A robot finger's first segment is a hollow case in two halves that meet on the finger's mid plane, x = 0. Design the half on +x. Datum: knuckle axis, y toward the palm, z toward the tip; mm.

- Knuckle at 0, 0: a 2.97 barrel joins the halves. Its M2 screw, with a 4 mm head, bears at x 6.6. The bracket inside reaches x 4.05.
- Middle joint at 1.5, 32.9: the same barrel diameter, screw bearing at x 5.5. The outer segment's lugs reach x 3.1.
- A 3 mm crank pin at -4.6, 6.3 ends at x 5; the crank beside it reaches x 2.25. It brings up to 500 N to this half.
- Straight, the heel rests on the bracket's back at y -3.4, below z -6.2.
- A soft sleeve, moulded 0.9 thick and 0.15 tight all round, covers the middle and should stand 0.3 proud.
- Both halves share one inside. In the other half, a thin sensor tail needs a fixed surface beside the mid plane.
- Fingers stand 18.4 apart. 4,000 a year.

This half is a wall, a bearing and a stop in one, 4,000 times a year, so I die-cast it in A380. Parting on the mid plane lets the die form the whole inside. The room's edges lean 3 degrees, where core and cavity shut on each other. The pin's boss, the heel's stop and the step beside the lugs are up to 1.9 mm deep and would drag in the die without draft, so they lean 1 degree.

Outside it reaches x 7.5, which leaves over 3 mm between the bare segments. Inside, the wall stands at x 4.25 beside the bracket and at x 3.25 beside the lugs, for 0.15 to 0.2 mm of play. Both pivot holes are reamed to 3 mm, with round recesses for the screw heads.

A boss comes in to x 2.35 round the crank pin. Between the chamfers the pin bears on 2.15 mm of it: 500 / (3 × 2.15) = 78 MPa. Behind the bracket the casting stays solid and forms the heel's stop, 0.02 mm clear. Die casting holds about 0.05 mm at best and can't keep that gap, so the stop is cast with 0.3 mm of stock and milled to y -3.42 ± 0.02, measured from the reamed knuckle hole, in the same clamping.

The middle is sunk by 0.45 mm for the sleeve. A pocket thins the side wall there. The ledge in it matches the other half's, which carries the sensor's tail. In this recess a sleeve 0.9 thick would stand 0.9 - 0.45 = 0.45 mm proud, not 0.3. A recess 0.6 mm deep would leave only about 0.6 mm of casting at the room's back corner, so I have asked the sleeve's designer to bring its outside in by 0.15 mm, to a wall of 0.75: 0.75 - 0.45 = 0.3 mm.

CAD program (CadQuery, mm):

```python
"""First half screw side."""

import math
import cadquery as cq


class Eye(tuple):
    """A corner (a, b, r) that the outline runs round at radius r."""


DRAFT = 1.0  # degrees, on cast and moulded walls
SHUT_OFF = 3  # degrees, on the edges of openings, where core and cavity shut on each other
PIVOT_D = 3
PIVOT_RUN = 3.03
LEAD_IN = 0.2  # at the mouths of small seats
HEAD_D = 4
HEAD_PLAY = 0.3
KNUCKLE_SEAT = 6.6
MIDDLE_SEAT = 5.5
SIDE_PLAY = 0.2  # between castings that turn on each other, each side
MIDDLE_JOINT = (1.5, 32.9)
KEY_PIN = (-4.6, 6.3)
CRANK_T, CRANK_GAP = 1, 2.5  # a drum on the knuckle's barrel sets the gap, and the sensor's tail bends round it
BRACKET_HALF = 4.05
CHEEK_R, STOP_GAP, STOP_Z = 3.4, 0.02, -6.2  # the far end of the straight finger's heel stops on the backs of the cheeks, from that z down
STOP_STOCK = 0.3  # milled off the heel's stop
FIRST_ROWS = [(-9.2, -2, 11, -2, 7.5, 0.82, 0.76), (-9.6, 6, 10.8, 6, 7.5, 0.82, 0.76), (-10, 15, 8.7, 15, 7.45, 0.82, 0.76), (-10.3, 26, 5.6, 26, 7.2, 0.82, 0.78), (-10.3, 29, 5.2, 29, 7.1, 0.82, 0.8)]
HEEL_ROWS = [(-6.6, -9.6, 8.2, -9.6, 5.2, 0.7, 0.76), (-8.5, -8.4, 9.5, -8.4, 6.3, 0.74, 0.76), (-9.4, -6.8, 10.3, -6.8, 7, 0.79, 0.76), (-9.6, -5, 10.8, -5, 7.35, 0.82, 0.76),
             (-9.5, -2, 11, -2, 7.5, 0.82, 0.76), (-9.5, 4, 10.9, 4, 7.5, 0.82, 0.76), (-9.7, 8.5, 10.4, 8.5, 7.5, 0.82, 0.76)]
HEAD_ROWS = [(-10.3, 26.8, 5.5, 26.8, 7.2, 0.82, 0.78), (-10.1, 28.4, 5.3, 28.4, 7.05, 0.77, 0.8), (-9.6, 30.4, 5.1, 30.4, 6.9, 0.68, 0.84), (-9.2, 33, 5.1, 33, 6.85, 0.68, 0.86), (-9, 36.6, 5, 36.6, 6.5, 0.68, 0.86)]
SLEEVE_SUNK = 0.45
SLEEVE_FROM, SLEEVE_TO = ((-12, -0.6), (13, 7.8)), ((-12, 27.2), (9, 27.2))
FIRST_HEEL = [(-12, -4.2), (-7.4, -8.4, 5), (-4.4, -9.3, 3), (8, -9.3, 6), (13, -2)]
FIRST_HEAD = [Eye((*MIDDLE_JOINT, 3.4)), (-3.6, 30.3, 4), (-8.8, 30.3, 1.5), (-12, 27.6)]
FIRST_ROOM = [(-8.25, -13), (15, -13), (15, 5.4), (9.5, 5.4), (8.4, 7.6, 3), (3, 27.5, 3), (3, 28.8), (9, 28.8), (9, 39), (-8.55, 39), (-8.55, 25, 9), (-7.4, -1.6, 3), (-8.55, -3.8, 2), (-8.45, -6, 2), (-8.25, -7.4)]
FIRST_POCKET = [(-5.6, 11, 1.5), (5.2, 11, 1.5), (1.6, 24, 1.5), (-6, 24, 1.5)]  # thins the side wall
LEDGE, LEDGE_X = [(-1.5, 13.4, 0.4), (-0.3, 13, 0.5), (0.4, 15.4, 3), (7, 20.4), (4.2, 23.4), (3.6, 19.8, 4), (-1.2, 16.2, 3)], 1.5  # in the other half, the sensor's tail is stuck to it
ROOM_DEEP, POCKET_DEEP, EAR_GAP, CRANK_SLOT = BRACKET_HALF + SIDE_PLAY, 5.3, 3.25, 2.6
KEY_BOSS_X, KEY_BOSS_R = CRANK_GAP / 2 + CRANK_T + 0.1, 3


def outline(x, corners, inset=0.0):
    """The wire round corners (y, z) and eyes, across x, moved in by inset."""
    if sum(p[0] * q[1] - p[1] * q[0] for p, q in zip(corners, corners[1:] + corners[:1])) < 0:
        corners = corners[::-1]
    sides, ends = [], []
    for p, q in zip(corners, corners[1:] + corners[:1]):
        r0, r1 = (c[2] if isinstance(c, Eye) else 0 for c in (p, q))
        a, b = cq.Vector(*p[:2]), cq.Vector(*q[:2])
        angle = math.atan2(b.y - a.y, b.x - a.x) - math.asin((r1 - r0) / (b - a).Length)
        way = cq.Vector(math.cos(angle), math.sin(angle))
        out = cq.Vector(way.y, -way.x)
        sides.append((a + out * (r0 - inset), way, b + out * (r1 - inset)))
    for c, (_, before, a), (b, after, _) in zip(corners, sides[-1:] + sides, sides):
        if not isinstance(c, Eye):
            turn = math.atan2(before.cross(after).z, before.dot(after))
            tip = a + before * (-inset * math.tan(turn / 2))
            run = (c[2] - math.copysign(1, turn) * inset) * abs(math.tan(turn / 2)) if len(c) > 2 else 0
            a, b = tip - before * run, tip + after * run
        ends.append((a, b))
    start = ends[0][1]
    path = cq.Workplane("YZ", origin=(x, 0, 0)).moveTo(start.x, start.y)
    for a, b in ends[1:] + ends[:1]:
        path = path.lineTo(a.x, a.y)
        if (b - a).Length > 1e-6:
            path = path.tangentArcPoint((b.x, b.y), relative=False)
    return path.close().val()


def drafted(start, end, corners, draft=DRAFT):
    """A prism along x that narrows from start to end."""
    inset = abs(end - start) * math.tan(math.radians(draft))
    return cq.Workplane(obj=cq.Solid.makeLoft([outline(start, corners), outline(end, corners, inset)], True))


def rectangle(a0, a1, b0, b1):
    return [(a0, b0), (a1, b0), (a1, b1), (a0, b1)]


def even(rows, count):
    """Rows at even steps, on curves through the given ones that never overshoot them."""
    steps = [math.dist(a, b) for a, b in zip(rows, rows[1:])]
    rates = [[(v - u) / h for u, v in zip(a, b)] for a, b, h in zip(rows, rows[1:], steps)]
    slopes = [rates[0], *([2 * p * q / (p + q) if p * q > 0 else 0 for p, q in zip(a, b)] for a, b in zip(rates, rates[1:])), rates[-1]]
    starts, out = [sum(steps[:k]) for k in range(len(steps))], []
    for i in range(count):
        s = i * sum(steps) / (count - 1)
        k = max(j for j, begin in enumerate(starts) if begin <= s)
        t, h = (s - starts[k]) / steps[k], steps[k]
        out.append([(1 + 2 * t) * (1 - t) ** 2 * a + t * (1 - t) ** 2 * h * p + t * t * (3 - 2 * t) * b + t * t * (t - 1) * h * q
                    for a, b, p, q in zip(rows[k], rows[k + 1], slopes[k], slopes[k + 1])])
    return out


def arch(a, b, rise, full, full_b, lean=0.03):
    """Two curves from a over the crest to b; full is 0.55 for an ellipse and 1 for nearly square; lean gives the feet their draft."""
    top, half, slant = (a + b) * 0.5 + rise, (b - a) * 0.5, (b - a).normalized() * (rise.Length * lean)
    return [cq.Edge.makeBezier([a, a + (rise + slant) * full, top - half * full, top]),
            cq.Edge.makeBezier([top, top + half * full_b, b + (rise - slant) * full_b, b])]


def limb_section(row, grow=0.0):
    """A section of a finger: its +X half, begun just beyond the mid plane."""
    y0, z0, y1, z1, half, full, full_b = row
    past = 0.2
    a, b = cq.Vector(-past, y0, z0), cq.Vector(-past, y1, z1)
    way = (b - a).normalized()
    a, b = a - way * grow, b + way * grow
    rise = cq.Vector(half + grow + past, 0, 0)
    return cq.Wire.assembleEdges(arch(a, b, rise, full, full_b) + [cq.Edge.makeLine(b, a)])


def limb(rows, count=10, grow=0.0):
    return cq.Workplane(obj=cq.Solid.makeLoft([limb_section(r, grow) for r in even(rows, count)]))


def bore(at, d, depth, lead):
    """What the drill, reamer and countersink take away, along +X."""
    r, mouth = d / 2, d / 2 + lead
    half = [(-0.4, 0), (-0.4, mouth), (0, mouth), (lead, r), (depth, r), (depth + 0.6 * r, 0)]
    return cq.Workplane("XY", origin=at).polyline(half).close().revolve(360, (0, 0, 0), (1, 0, 0))


def head_seat(seat, place):
    """A recess for a screw's head."""
    r = (HEAD_D + HEAD_PLAY) / 2
    return cq.Workplane(obj=cq.Solid.makeCone(r, r + 4 * math.tan(math.radians(DRAFT)), 4, cq.Vector(seat, *place), cq.Vector(1, 0, 0)))


FIRST_HOLES = [((ROOM_DEEP, 0, 0), PIVOT_D, 3.5, 0.1), ((EAR_GAP, *MIDDLE_JOINT), PIVOT_D, 3.5, 0.3),
               ((KEY_BOSS_X, *KEY_PIN), PIVOT_RUN, 2.8, LEAD_IN)]

# Half of a first segment, lying on +X: heel, sleeve recess and head with its ear.
# Parted on its mid plane, so that the die can core it
heel = limb(HEEL_ROWS, 14).intersect(drafted(0, 9, FIRST_HEEL + list(SLEEVE_FROM[::-1])))
head = limb(HEAD_ROWS).intersect(drafted(0, 9, list(SLEEVE_TO) + [(9, 29.2), (4.7, 29.2)] + FIRST_HEAD))
finger = limb(FIRST_ROWS, grow=-SLEEVE_SUNK).intersect(cq.Workplane(origin=(0, -14, -1)).box(9, 28, 28.8, centered=False))
outer = (
    heel.union(head)
    .union(finger)
    .cut(head_seat(KNUCKLE_SEAT, (0, 0)))
    .cut(head_seat(MIDDLE_SEAT, MIDDLE_JOINT))
)

stop = -CHEEK_R - STOP_GAP  # as milled; the slope above it runs on through the stock
heel_stop = [(-12, -11), (stop + STOP_STOCK, -11), (stop + STOP_STOCK, STOP_Z - 3 * STOP_STOCK), (-CHEEK_R - 1.6, -1.5, 1), (-12, -1.5)]
key_boss = [Eye((*KEY_PIN, KEY_BOSS_R)), (-10, KEY_PIN[1] + 4), (-10, KEY_PIN[1] - 4)]
# the cutter's way along the stop
cutter = cq.Workplane(origin=(CRANK_SLOT - 0.5, stop, -12)).box(ROOM_DEEP - CRANK_SLOT + 0.5, 1.5, STOP_Z + 13, centered=False)
room = (
    drafted(-1, ROOM_DEEP, FIRST_ROOM, SHUT_OFF)
    .union(drafted(ROOM_DEEP - 0.5, POCKET_DEEP, FIRST_POCKET, 20))
    .cut(drafted(LEDGE_X, POCKET_DEEP + 1, LEDGE, -DRAFT))
    .cut(drafted(EAR_GAP, EAR_GAP + 3, rectangle(-12, 12, 25.5, 42), -DRAFT))
    .cut(drafted(CRANK_SLOT, CRANK_SLOT + 3, heel_stop, -DRAFT))
    .cut(drafted(KEY_BOSS_X, KEY_BOSS_X + 3, key_boss, -DRAFT))
    .union(cutter)
)

piece = outer.cut(room)
for hole in FIRST_HOLES:
    piece = piece.cut(bore(*hole))

result = piece
```
